Soft meat strands on a belt are flattened by a free roller that rises and falls in open slots. It is too light by itself, and wants about 10 N more at each end of its axle.

Interfaces, from the end face of the bush on which the axle slides:
- The axle is 16 mm in diameter and stands 5 mm out of the bush. Its end has an M8 thread on centre.
- The bush is 28 mm across, and its end must be covered.
- A sensor plug beside the axle leaves a radius of 46 mm free.
- The added part moves with the axle, by up to 25 mm, and is lifted off with it by hand for washing.
- No pockets that hold food or water.
- Make 20 a year.

Ten newtons is about 1 kg, and steel is the compact way to get it. A plain 304 disc, 70 mm across and 35 mm long, has 131 cm³ left after its holes, so it weighs 1.04 kg, or 10.2 N. Its 35 mm radius stays 11 mm clear of the plug.

A 16.2 mm counterbore, 5.3 mm deep, fits over the axle's end. It centres the disc and carries it, so the M8 screw only has to hold it on. The disc's face lies flat on the bush and covers its end. For that, the counterbore is 0.3 mm deeper than the axle stands out: if it were only 5 mm deep, an axle 0.1 mm too long there would hold the face 0.1 mm off the bush and leave a slit for food and water. The screw passes through a 9 mm hole.

I turn it from bar and polish it. The outer edges have 1 mm chamfers, because it is handled with wet hands every day. Cast iron would be cheaper by weight, but it would rust or need a coating that can chip over food.

CAD program (build123d, mm):

```python
"""End weight."""

from build123d import *

AXLE_D = 16
WEIGHT_D = 70
WEIGHT_T = 35
WEIGHT_PILOT = 5  # the axle stands so far out of the bush
PILOT_PLAY = 0.3  # room at the axle's end, so that the face lies on the bush
CLEAR = {4: 4.5, 5: 5.5, 6: 6.6, 8: 9}  # clearance holes


def outline(points, plane=Plane.XY):
    """A closed outline; a point's third number rounds that corner."""
    with BuildSketch() as sketch:
        with BuildLine():
            Polyline(*[p[:2] for p in points], close=True)
        make_face()
        for p in points:
            if len(p) > 2:
                fillet(sketch.vertices().sort_by_distance((*p[:2], 0))[0], p[2])
    face = sketch.face()
    return plane * (face if face.normal_at().Z > 0 else -face)


def half_section(points):
    """The half section (radius, z) of a turned piece; a point's third number chamfers that corner."""
    corners = []
    for before, p, after in zip(points[-1:] + points, points, points[1:] + points[:1]):
        here = Vector(*p[:2])
        corners += [tuple(here + (Vector(*q[:2]) - here).normalized() * p[2])[:2] for q in (before, after)] if len(p) > 2 else [p]
    return outline(corners, Plane.XZ)


pilot, floor = AXLE_D / 2 + 0.1, WEIGHT_PILOT + PILOT_PLAY
with BuildPart() as part:
    revolve(half_section([(pilot, 0, 0.5), (WEIGHT_D / 2, 0, 1), (WEIGHT_D / 2, WEIGHT_T, 1), (CLEAR[8] / 2, WEIGHT_T), (CLEAR[8] / 2, floor), (pilot, floor)]), Axis.Z)

result = part.part
```
